We need the end piece of a rover's forearm. It holds the actuator that rolls the wrist, and the bearing that carries the wrist. Let x = 0 be the bearing's seat, x pointing to the hand.

The bearing is 70 mm outside and has six M3 holes on a 57 mm circle. Its inner ring, 42 mm across, turns.

The actuator is 54 mm square and 100 mm long. Its front face lies at x = −15, with M4 threads at y and z = ±22, 10 mm deep. A turning flange up to 38 mm across passes from it to the bearing, and centres the bearing on a 20 mm stub.

The forearm is a square tube, 70 mm outside and 67 inside, ending at x = −4. Its sides have M4 clearance holes at x = −18 and −30, z = ±25. The whole unit must pull out of the tube for repair.

Loads are 35 N m of bending with 5 kg held level, 70 N m in a bump of 2 g, and 44 N m of torque, outdoors in sand. Two a year.

Everything here meets at one 15 mm floor, between the actuator's face and the bearing's seat. I mill the part from a 6061-T6 block and anodise it.

A 49 mm hole through the floor clears the turning flange and the bearing's inner ring. Six M3 threads, 9 mm deep, take the bearing. At 70 N m the most loaded screw pulls 4 × 70 / (6 × 0.057) = 820 N.

The actuator's four M4 screws go in from the front, in counterbores 7.5 mm deep, so their heads lie below the bearing's seat. The bearing then covers them, so it has to come off first.

Behind, a 66.8 mm square spigot, 32 mm long, slides into the tube. Its 54.4 mm socket holds the actuator's body and leaves 6.2 mm walls for eight M4 threads. A 4 mm rim, 70 mm square, closes the tube's end.

CAD program (CadQuery, mm):

```python
"""Roll bulkhead. The roll bearing's seat is x = 0."""

import cadquery as cq

PITCH = {3: 0.5, 4: 0.7, 5: 0.8, 6: 1, 8: 1.25, 10: 1.5, 16: 1.5, 22: 1.5}
TAP_DRILL = {3: 2.5, 4: 3.3, 5: 4.2, 6: 5, 8: 6.8, 10: 8.5}
CLEAR = {3: 3.4, 4: 4.5, 5: 5.5, 6: 6.6}
COUNTERBORE = {3: (6, 3.2), 4: (7.5, 4.2), 5: (9, 5.2)}
FORE_TUBE = 70
TUBE_WALL = 1.5
FORE_TUBE_R = 5
SPIGOT_PLAY = 0.2
FORE_SPIGOT = FORE_TUBE - 2 * TUBE_WALL - SPIGOT_PLAY  # milled to its tube's measured bore
SPIGOT_LEAD = 1
FORE_TUBE_X = (42, 164)
FORE_SPIGOT_L, FORE_SCREWS_AT, FORE_SCREW_Z = 32, (14, 26), 25
SERVO_SEAT = 54.4
SERVO_SCREWS = [(y, z) for y in (-22, 22) for z in (-22, 22)]
HORN_L = 8
ROLL_X = 168
ROLL_PCD = (28, 57)
ROLL_HOLES = 6
ROLL_SETBACK = 7


def tapped(body, m, depth):
    """Blind threads, drilled three pitches deeper."""
    return body.cboreHole(TAP_DRILL[m], m, depth, depth + 3 * PITCH[m])


def spigot(x, side, radius, length):
    """A square plug for an arm tube, with a lead-in at its end."""
    return (
        cq.Workplane("YZ", origin=(x, 0, 0))
        .rect(side, side)
        .extrude(-length)
        .edges("|X")
        .fillet(radius)
        .faces("<X")
        .edges()
        .chamfer(SPIGOT_LEAD)
    )


def servo_seat(x, depth):
    return (
        cq.Workplane("YZ", origin=(x, 0, 0))
        .rect(SERVO_SEAT, SERVO_SEAT)
        .extrude(depth)
        .edges("|X")
        .fillet(4.5)
    )


rim, floor = FORE_TUBE_X[1] - ROLL_X, ROLL_SETBACK + HORN_L
front = cq.Workplane("YZ")

bulkhead = (
    cq.Workplane("YZ")
    .rect(FORE_TUBE, FORE_TUBE)
    .extrude(rim)
    .edges("|X")
    .fillet(FORE_TUBE_R)
    .union(spigot(rim, FORE_SPIGOT, 4, FORE_SPIGOT_L))
    .cut(servo_seat(-floor, -FORE_SPIGOT_L))
)
bulkhead = bulkhead.copyWorkplane(front).pushPoints([(0, 0)]).hole(49, floor)
bulkhead = (
    bulkhead.copyWorkplane(front)
    .pushPoints(SERVO_SCREWS)
    .cboreHole(CLEAR[4], COUNTERBORE[4][0], floor / 2, floor)
)
bulkhead = tapped(
    bulkhead.copyWorkplane(front).polarArray(ROLL_PCD[1] / 2, 0, 360, ROLL_HOLES), 3, 9
)
for side in (-1, 1):
    flank = cq.Workplane(
        cq.Plane(origin=(0, side * FORE_SPIGOT / 2, 0), xDir=(1, 0, 0), normal=(0, side, 0))
    )
    bulkhead = (
        bulkhead.copyWorkplane(flank)
        .pushPoints([(rim - off, z) for z in (-FORE_SCREW_Z, FORE_SCREW_Z) for off in FORE_SCREWS_AT])
        .hole(4, 9)
    )

result = bulkhead
```
